Needed: the padding for the front half of a thigh cuff, 120 a year. It lies between a 2 mm plastic shell and the wearer's thigh, through which a powered brace pushes with up to about 480 N.

Places are given as degrees forward from the outer side, and mm up from the knee along the cuff.
- The shell's outside is a cone, radius 80 at the knee, widening upward at 7 degrees. Its upper rim is at about 263 near the outer side and 196 at its front edge, 104 degrees. Its lower rim rises from about 48 at 52 degrees to 58 at the front edge.
- A 3 mm metal band lies on the shell's inside: from 66 to 177 out to between 5 and 16.5 degrees, with an arm that narrows to 115 to 137 at 55 degrees.
- A separate 3 mm foam pad covers the band and laps about 5 mm onto this padding, to which it is sewn along one side. Hook tape on the band, 1 mm thick, holds it, and it lifts for the screws beneath.
- A separate knee pad begins below 43.
- The rear half's padding meets this one at 0 degrees.
- An outer cloth is joined to it past the shell's rims by a folded tape, which takes in 7 mm.
- The cuff's closing tongue slides over its inner face.

It meets sweat and is washed often.

The metal band decides the thickness. Foam of 4 mm is level with the 3 mm band and the 1 mm hook tape on it, so the band's own pad lies flat across both. The liner alone doesn't keep the thigh off the metal: it stands only 1 mm above the band, and soft foam can give more than that under the brace's push. The cuff must not be worn without that pad.

A cone unrolls without stretching. The liner is therefore cut flat from sheet and takes its shape when it is laid round the cuff, with no moulding and no darts. The program draws its flat pattern on the shell's outer face, and the foam's middle lies 4 mm inside that. The sheet is therefore cut at the same angles, but with every radius from the cone's tip 32.6 mm shorter, which takes 7 mm off its length over the 100 degrees.

Its outline leaves out the band with a gap of 1 mm, so the edges don't ride up on the metal. The cut runs out to the seam at 0 degrees, where the rear half butts against it. With the seam there, neither half has a closed hole to be threaded over the band.

The upper edge follows the shell's rim some 8 to 20 mm above it. That gives the tape its 7 mm and leaves the shell free in the pocket between liner and cloth. The front edge ends at 100 degrees, just short of the shell's, and the lower edge follows the knee pad and then the shell's lower rim.

The model, in FreeCAD:

```python
"""Thigh front liner."""

import math
import FreeCAD as App
import Part
from FreeCAD import Vector

THIGH_CONE = (80, 7)  # radius level with the joint, half angle
SHELL_T = 2
LINER_T = 4
THIGH_TOP = [(100, 208, 0), (91.5, 227.5, 40), (66.5, 248, 200), (8, 290, 150), (-48.5, 254, 300), (-104, 222, 0)]
THIGH_BOTTOM = [(-104, 68, 0), (-86.5, 60, 100), (-41, 24.5, 45), (-27, -44, 25), (38.5, -44, 28), (44, 37, 40), (100, 48, 0)]
KNEE_FLAP = [(-50, 10, 0), (-48, 58, 0), (-36, 58, 0), (-30, 43, 0), (32, 43, 0), (50, 20, 0), (50, -60, 0), (-50, -60, 0)]  # cuts off the separate knee pad
BACKING = [(16.5, 66, 5), (16.5, 86, 5), (5, 86, 4), (5, 104, 4), (13, 104, 20), (55, 115, 8), (55, 137, 8), (13, 148, 20), (5, 148, 4), (5, 157, 4), (14.5, 157, 5), (14.5, 177, 5)]  # front half of the thigh band
LINER_SEAM = 0  # the liner is cut in two halves, which butt above and below its backing plate


def polar(radius, angle):
    return (radius * math.cos(math.radians(angle)), radius * math.sin(math.radians(angle)))


def mirrored(side):
    return [*side, *[(-p[0], *p[1:]) for p in reversed(side)]]


def outline(points):
    """A face through points; the third number rounds that corner."""
    corners = [Vector(x, y, 0) for x, y, radius in points]
    bends = []
    for k, corner in enumerate(corners):
        radius = points[k][2]
        back = (corners[k - 1] - corner).normalize()
        ahead = (corners[(k + 1) % len(corners)] - corner).normalize()
        half = back.getAngle(ahead) / 2
        reach = radius / math.tan(half)
        middle = corner + (back + ahead).normalize() * (radius / math.sin(half) - radius)
        bends.append((corner + back * reach, middle, corner + ahead * reach))
    edges = []
    for k, (start, middle, end) in enumerate(bends):
        if points[k][2]:
            edges.append(Part.Arc(start, middle, end).toShape())
        edges.append(Part.LineSegment(end, bends[(k + 1) % len(bends)][0]).toShape())
    return Part.Face(Part.Wire(edges))


def unrolled(cone, turn, run):
    """A place on the shell's outer face in the flat pattern, whose origin is the cone's tip."""
    sine = math.sin(math.radians(cone[1]))
    return polar(run + cone[0] / sine, 90 - turn * sine)


def rolled(cone, x, y):
    sine = math.sin(math.radians(cone[1]))
    return math.degrees(math.atan2(x, y)) / sine, math.hypot(x, y) - cone[0] / sine


def on_cone(cone, turn, run, lift=0):
    """A place on the cuff, lift above the shell."""
    sine, cosine = math.sin(math.radians(cone[1])), math.cos(math.radians(cone[1]))
    return Vector(*polar(cone[0] + run * sine + lift * cosine, turn), run * cosine - lift * sine)


def pattern(cone, corners):
    return outline([(*unrolled(cone, turn, run), radius) for turn, run, radius in corners])


def cone_band(cone, low, thickness, runs, turn=0):
    """The section of a layer of the cuff, at that angle."""
    corners = [on_cone(cone, turn, run, lift) for run, lift in ((runs[0], low), (runs[0], low + thickness), (runs[1], low + thickness), (runs[1], low))]
    return Part.Face(Part.makePolygon(corners + corners[:1]))


def cuff_layer(cone, low, thickness, flat):
    """A layer of the cuff: a revolved band, trimmed square to its faces along the flat pattern."""
    knife = []
    turns, runs = [], []
    for edge in flat.Edges:
        count = 5 + int(edge.Length / 8)
        steps = [k / count for k in range(count + 1)]
        places = [rolled(cone, p.x, p.y) for p in edge.discretize(count + 1)]
        turns += [turn for turn, run in places]
        runs += [run for turn, run in places]
        rails = []
        for lift in (low - 1, low + thickness + 1):
            curve = Part.BSplineCurve()
            curve.interpolate(Points=[on_cone(cone, *p, lift) for p in places], Parameters=steps)
            rails.append(curve.toShape())
        knife.append(Part.makeRuledSurface(*rails))
    trim = Part.makeCompound(knife)
    trim.sewShape()

    section = cone_band(cone, low, thickness, (min(runs) - 5, max(runs) + 5), min(turns) - 3)
    band = section.revolve(Vector(0, 0, 0), Vector(0, 0, 1), max(turns) - min(turns) + 6)
    pieces = band.generalFuse([trim])[0].Solids
    # the offcut surrounds the layer, so it is the taller piece
    return min(pieces, key=lambda s: s.BoundBox.ZLength)


LINER_LOW = -SHELL_T - LINER_T


def liner_cuts(cone, plate):
    """The liner is cut away round a backing plate, and along its seam."""
    window = pattern(cone, plate).makeOffset2D(1)
    return [window, pattern(cone, [(LINER_SEAM + turn, run, 0) for turn, run in ((-0.1, -300), (0.1, -300), (0.1, 300), (-0.1, 300))])]


def panel_of(flat, side):
    """One of the two panels that the cuts leave: 0 at the rear, 1 at the front."""
    panels = sorted(flat.Faces, key=lambda f: f.Area)[-2:]
    return sorted(panels, key=lambda f: f.CenterOfMass.x)[side]


def thigh_panel(cuts):
    """The thigh cuff's padding without the knee pad's panel."""
    panel = pattern(THIGH_CONE, THIGH_TOP + THIGH_BOTTOM)
    for cut in [*cuts, pattern(THIGH_CONE, KNEE_FLAP)]:
        panel = panel.cut(cut)
    return panel


side = 1

result = cuff_layer(THIGH_CONE, LINER_LOW, LINER_T, panel_of(thigh_panel(liner_cuts(THIGH_CONE, mirrored(BACKING))), side))
Part.show(result)
```
